This pulley turns a robot's tool shaft by way of a ball spline nut. Heights count from the belt's lower edge, radii from the shaft's axis.

The belt is 3GT, 15 wide, 258 long. It comes from a flanged 20-tooth pinion 54.3 mm away, and the stage must reduce 3.6:1. Peak torque at the nut is 10 N m.

The nut's end face is at 13.4, with six M3 threads on 12.5 radius. The end is 32.5 across. Lower down the nut has a fixed flange, 54 across, with screw heads up to 5.5. The arm's floor is at −2. The 16 mm shaft slides and turns through the middle. From 24 mm radius outward another drive turns overhead, so nothing there may rise above 17.

Light weight helps, as it is reversed all day. Please plan for 1,200 a year.

A reduction of 3.6 from 20 teeth gives 72. Most of the belt runs below the face that the pulley bolts to, round the nut's fixed flange. So the pulley is a bell: a 4 mm web on the nut's face, and a rim that reaches down round the flange. A flat pulley on top of the nut would put the belt above 13.4 and into the drive overhead.

The hollow is 58 across, 2 mm clear of the flange all round, and leaves nearly 4 mm of metal under the teeth. The rim runs from −0.5 to 16, so the belt has some margin at both edges. It needs no flanges, because the pinion has them.

A register of 32.52 centres it on the nut. Six M3 screws share the torque: 10 / 0.0125 / 6 = 133 N each. The 18 mm bore clears the shaft by 1 mm. It is turned from toothed 7075 bar, light and hard enough for the teeth once anodised.

The part in CadQuery (millimetres):

```python
"""Roll nut pulley."""

import math
import cadquery as cq

CLEAR_M3 = 3.4
FLOOR_Z = 227
BELT_PITCH = 3
CORD_DEPTH = 0.38
# radii of the 3GT tooth, 1.14 high; the groove has this play a side
GROOVE_BOTTOM, GROOVE_FLANK, GROOVE_OFFSET, GROOVE_TIP, GROOVE_PLAY = 0.85, 1.52, 0.61, 0.25, 0.02
BELT_WIDTH, BELT_Z, TEETH = 15, 229, 72


def pitch_r(teeth):
    return teeth * BELT_PITCH / math.pi / 2


def tip_r(teeth):
    return pitch_r(teeth) - CORD_DEPTH


SHAFT_D = 16
NUT_SPIGOT = 32.5
FACE_BOLTS_R = 12.5
SPLINE_NUT_OUT = 15.4


def turn(p, degrees):
    """A point turned about the pulley's axis."""
    a = math.radians(degrees)
    return cq.Vector(p.x * math.cos(a) - p.y * math.sin(a), p.x * math.sin(a) + p.y * math.cos(a))


def pulley_section(teeth, z):
    """Across a pulley with the 3GT groove: a round bottom, two flanks and two rounded tips, all tangent. A groove lies on +x."""
    rim, flank, bottom = tip_r(teeth), GROOVE_FLANK + GROOVE_PLAY, GROOVE_BOTTOM + GROOVE_PLAY
    flank_centre = cq.Vector(rim, -GROOVE_OFFSET)
    bottom_centre = cq.Vector(rim - math.sqrt((flank - bottom) ** 2 - GROOVE_OFFSET**2), 0)
    a, b, c = rim - GROOVE_TIP, flank_centre.Length, flank + GROOVE_TIP
    tip_centre = turn(flank_centre * (a / b), math.degrees(math.acos((a * a + b * b - c * c) / (2 * a * b))))
    low, high = [flank_centre + (centre - flank_centre).normalized() * flank for centre in (bottom_centre, tip_centre)]
    land = tip_centre * (rim / a)

    def other(p):
        return cq.Vector(p.x, -p.y)

    arcs = [
        (other(land), other(high), other(tip_centre)),
        (other(high), other(low), other(flank_centre)),
        (other(low), low, bottom_centre),
        (low, high, flank_centre),
        (high, land, tip_centre),
        (land, turn(other(land), 360 / teeth), cq.Vector(0, 0)),
    ]
    pitch = [(centre + ((p + q) * 0.5 - centre).normalized() * (p - centre).Length, q) for p, q, centre in arcs]

    start = other(land)
    section = cq.Workplane("XY", origin=(0, 0, z)).moveTo(start.x, start.y)
    for k in range(teeth):
        for middle, end in pitch:
            section = section.threePointArc(turn(middle, 360 * k / teeth), turn(end, 360 * k / teeth))
    return section.close()


def toothed(teeth, profile):
    """A pulley turned from toothed bar; where its profile passes outside the teeth, they stay."""
    low, high = min(z for _, z in profile), max(z for _, z in profile)
    turned = cq.Workplane("XZ").polyline(profile).close().revolve(360, (0, 0, 0), (0, 1, 0))
    return pulley_section(teeth, low - 1).extrude(high - low + 2).intersect(turned)


def past_teeth(teeth):
    return tip_r(teeth) + 0.5


SPLINE_FACE_Z = FLOOR_Z + SPLINE_NUT_OUT
REGISTER, PULLEY_BORE_NUT, PULLEY_WEB, PULLEY_CUP, PULLEY_HUB = NUT_SPIGOT + 0.02, SHAFT_D + 2, 4, 58, 40


def roll_nut_pulley_profile():
    """A bell that reaches down round the nut's flange."""
    face, rim, top = SPLINE_FACE_Z - BELT_Z, past_teeth(TEETH), BELT_WIDTH + 1
    return [
        (PULLEY_BORE_NUT / 2, face),
        (REGISTER / 2, face),
        (REGISTER / 2, face - 2.5),
        (REGISTER / 2 + 0.5, face - 3),
        (PULLEY_CUP / 2, face - 3),
        (PULLEY_CUP / 2, -0.5),
        (rim, -0.5),
        (rim, top),
        (PULLEY_HUB / 2, top),
        (PULLEY_HUB / 2, face + PULLEY_WEB),
        (PULLEY_BORE_NUT / 2, face + PULLEY_WEB),
    ]


face_holes = cq.Workplane("XY").polarArray(FACE_BOLTS_R, 0, 360, 6).circle(CLEAR_M3 / 2).extrude(2 * BELT_WIDTH)
pulley = toothed(TEETH, roll_nut_pulley_profile()).cut(face_holes)

result = pulley
```
